A clamp's toggle pushes sideways on its clevis pin, and a roller at each end of the pin carries half that push, 13.3 kN at worst, onto a hardened steel track while the clevis slides 86 mm. From the pin's axis the track is 12 mm behind and a clearance wall 12.1 mm ahead; the roller turns on a pressed-in bush, 17 mm outside. Along the pin from its middle, the clevis ends at 8 mm, the track spans 8.5 to 18.5 mm, and the bush's flange begins at 17.25 mm; the room is greased and closed, and 4,000 rollers are needed a year.

The track and the front wall leave 24.1 mm, so the roller is 23.98 mm across. It touches the track and keeps about 0.1 mm free in front; if it rubbed on both sides it would skid instead of roll.

It is 9 mm wide, which fills the space between clevis and flange with 0.25 mm to spare. After 0.3 mm chamfers, 8.4 mm bear on the track: 1,590 N/mm, or about 2,200 MPa of contact pressure. That calls for bearing steel, so I take 100Cr6 hardened through to 60 HRC. A case could be crushed into a soft core, and the wall over the bush is only 3.5 mm anyway.

The ring is turned with grinding stock, hardened, then ground all over. Grinding brings back the 17 mm bore for the bush's press fit after the heat has moved it.

CAD program (CadQuery, mm):

```python
"""Roller. Z runs outward along the pin's axis, from the face beside the clevis, 8.25 mm from the pin's middle."""

import cadquery as cq

ROLLER_D = 24
ROLLER_W = 9
LINER_D = 17


def make_ring(bore, outside, length, lead=0.3):
    return (
        cq.Workplane("XY")
        .circle(outside / 2)
        .circle(bore / 2)
        .extrude(length)
        .faces("<Z or >Z")
        .edges()
        .chamfer(lead)
    )


ROLLER = (LINER_D, ROLLER_D - 0.02, ROLLER_W)

result = make_ring(*ROLLER)
```
